Half of a toggle clamp's hand lever; a mirrored half is joined to it on the mid-plane. Datums: rear pivot B and the mid-plane.
- At B: a 6 mm rivet. Its 1.2 mm tail, inside, clears a 10.95 mm plunger on the mid-plane by at least 0.5 mm. A spring washer bears 10.7 mm out.
- 19 mm ahead of B: a 5.92 mm rivet through the plunger, which steadies this part sideways.
- Outward stop: a link's bridge, 7.1 to 21 mm ahead and 7.5 mm below the pivot line, met 2.1° past dead centre.
- Inward stop, half a turn on: the bridge's rear edge, 7.1 mm ahead and 10.5 mm below, met 2.95° past.
- The hand pulls 64 mm from B, roughly parallel to the pivots' line: 75 N on this half. A soft grip is pushed on, ending 92 mm from B.
- 665 N between the rivets.
- Wash-down. 20,000 a year.

One flat blank can do this if it steps sideways twice. I use 3 mm 304 strip, cut and joggled in a progressive die. The hub's inner face is 7.7 mm from the mid-plane, so the rivet's tail clears the plunger by 1 mm. The leg steps in to 5.55 mm, where the plunger steadies it. The lever steps in at 45° to the mid-plane, flat for spot welding.

The leg's lower edge sinks to a land sloped 2.1°, so it lies flat on the bridge at the outward stop. The lever's root has a straight rear edge 6 mm from B, leaning 3°, for the inward stop.

With the leg bearing on the plunger, I estimate 145 MPa at the rated load, against a yield of 205 MPa. The lever is 11 mm wide: 75 × 64 / (3 × 11² / 6) = 79 MPa, even taken right at B. Small barbs hold the grip. A 3.7 mm hole locates the blank in the die and the welding jig.

The model, in CadQuery:

```python
"""Far handle half."""

import cadquery as cq
from math import asin, cos, degrees, radians, sin, tan

LINK_LENGTH = 40  # from the link's front pin to B
LEG_LENGTH = 19  # from B to the plunger rivet, half the stroke
PUSH_OVER = 4  # degrees that the handle goes past the dead centre
PUSH_TILT = degrees(asin(LEG_LENGTH * sin(radians(PUSH_OVER)) / LINK_LENGTH))  # of the link
PLATE = 3
BEND_R = PLATE  # the least that 304 takes
BLOCK = 22
RIVET_HOLE = 6
SIDE_PLAY = 0.3
WASHER_GAP = 0.6  # each presses the link on its rivet's head with about 110 N; together they drag with about 280 N mm
LINK_Y = BLOCK / 2 + SIDE_PLAY  # the link's inner faces
LEG_R, HUB_R, THROAT_R = 5.5, 6, 4
LEG_Y, HUB_Y = 5.55, LINK_Y - WASHER_GAP - PLATE  # inner faces: the legs bear on the plunger, the hubs on the washers
LEG_STEP_AT, LEG_STEP_ANGLE = 6.5, 24
FORK_AT, FORK_ANGLE, FORK_LEAN = 6.5, 45, 3
LEVER_WIDTH, LEVER_LEAN, LEVER_AHEAD = 11, 11.5, 1.8
LEVER_LENGTH, LEVER_TIP_R = 86, 4
BARBS_AT, BARB_HEIGHT, BARB_LENGTH = (41, 73), 0.4, 4  # keep the grip on
PILOT_D, PILOT_AT = 3.7, 60  # locates the half in the die and in the welding jig
RAMP_AT, LAND_AT, RAMP_R = 8, 14.5, 6  # the leg's lower edge sinks to a land that lies flat on the deep bridge
BRIDGE_DEPTH = 7.5  # axis to inner face, deep enough for its bends to clear the hub
GRIP_MOUTH = 27.5
GRIP_TOP = 90


def lean(body, angle):
    """Tip an upright body rearward, away from the leg, about the hub's axis."""
    return body.rotate((0, 0, 0), (0, 1, 0), angle)


def handle_side():
    """Leg, hub and lever, seen from the side."""
    nose, slope = LEG_LENGTH + LEG_R, tan(radians(PUSH_OVER - PUSH_TILT))  # the land lies as the bridge does when locked
    land = [(-at, at * slope - BRIDGE_DEPTH) for at in (nose, LAND_AT)]
    leg = (
        cq.Workplane("XZ")
        .polyline([(0, LEG_R), (-nose, LEG_R), *land, (-RAMP_AT, -LEG_R), (0, -HUB_R)])
        .close()
        .extrude(BLOCK, both=True)
        .edges("|Y and <X")
        .fillet(LEG_R)
        .edges("|Y")
        .filter(lambda e: -LAND_AT - 1 < e.Center().x < -1)
        .fillet(RAMP_R)
    )
    lever = (
        cq.Workplane("XZ", origin=(-LEVER_AHEAD, 0, 0))
        .center(0, LEVER_LENGTH / 2)
        .rect(LEVER_WIDTH, LEVER_LENGTH)
        .extrude(BLOCK, both=True)
        .edges("|Y and >Z")
        .fillet(LEVER_TIP_R)
    )
    half_width = LEVER_WIDTH / 2
    for at in BARBS_AT:
        barb = (
            cq.Workplane("XZ", origin=(-LEVER_AHEAD, 0, at))
            .polyline([
                (-half_width - BARB_HEIGHT, 0),
                (half_width + BARB_HEIGHT, 0),
                (half_width, BARB_LENGTH),
                (-half_width, BARB_LENGTH),
            ])
            .close()
            .extrude(BLOCK, both=True)
        )
        lever = lever.union(barb)
    hub = (
        cq.Workplane("XZ")
        .moveTo(HUB_R, 0)
        .lineTo(HUB_R, GRIP_MOUTH)
        .lineTo(0, GRIP_MOUTH)
        .lineTo(0, HUB_R)
        .threePointArc((-HUB_R * cos(radians(45)), -HUB_R * sin(radians(45))), (HUB_R, 0))
        .close()
        .extrude(BLOCK, both=True)
    )
    return (
        lean(lever, LEVER_LEAN)
        .union(lean(hub, FORK_LEAN))
        .union(leg)
        .edges(cq.selectors.NearestToPointSelector((-LEG_R, 0, LEG_R)))
        .fillet(THROAT_R)
    )


def joggle(plane, begin, at, end, y, angle):
    """The plate's section: flat at the hub from begin to at, two opposite bends, then flat with its inner face at y."""
    a = radians(angle)
    inner, outer = BEND_R, BEND_R + PLATE
    last = at + (inner + outer) * tan(a / 2) + (HUB_Y - y) / tan(a)  # end of the second bend
    rise = 1 - cos(a)
    return (
        plane.moveTo(begin, HUB_Y)
        .lineTo(at, HUB_Y)
        .tangentArcPoint((at + inner * sin(a), HUB_Y - inner * rise), relative=False)
        .lineTo(last - outer * sin(a), y + outer * rise)
        .tangentArcPoint((last, y), relative=False)
        .lineTo(end, y)
        .lineTo(end, y + PLATE)
        .lineTo(last, y + PLATE)
        .tangentArcPoint((last - inner * sin(a), y + PLATE + inner * rise), relative=False)
        .lineTo(at + outer * sin(a), HUB_Y + PLATE - outer * rise)
        .tangentArcPoint((at, HUB_Y + PLATE), relative=False)
        .lineTo(begin, HUB_Y + PLATE)
        .close()
    )


leg = joggle(
    cq.Workplane(cq.Plane(origin=(0, 0, 0), xDir=(-1, 0, 0), normal=(0, 0, -1))),
    LEG_STEP_AT - 1, LEG_STEP_AT, 2 * LEG_LENGTH, LEG_Y, LEG_STEP_ANGLE,
).extrude(2 * LEG_R, both=True)
behind_root = (
    cq.Workplane("YZ", origin=(-LEG_STEP_AT, 0, 0))
    .rect(4 * BLOCK, 4 * BLOCK)
    .extrude(-3 * BLOCK)
)
leg = leg.intersect(behind_root)

pilot = (
    cq.Workplane("XZ", origin=(-LEVER_AHEAD, 0, PILOT_AT))
    .circle(PILOT_D / 2)
    .extrude(BLOCK, both=True)
)
lever = joggle(
    cq.Workplane("ZY", origin=(-LEVER_AHEAD, 0, 0)),
    -2 * LEG_R, FORK_AT, GRIP_TOP, 0, FORK_ANGLE,
).extrude(LEVER_WIDTH, both=True).cut(pilot)

rivet_holes = (
    cq.Workplane("XZ")
    .pushPoints([(0, 0), (-LEG_LENGTH, 0)])
    .circle(RIVET_HOLE / 2)
    .extrude(BLOCK, both=True)
)
half = (
    lean(lever, LEVER_LEAN)
    .cut(behind_root)
    .union(leg)
    .intersect(handle_side())
    .cut(rivet_holes)
    .clean()
)

result = half
```
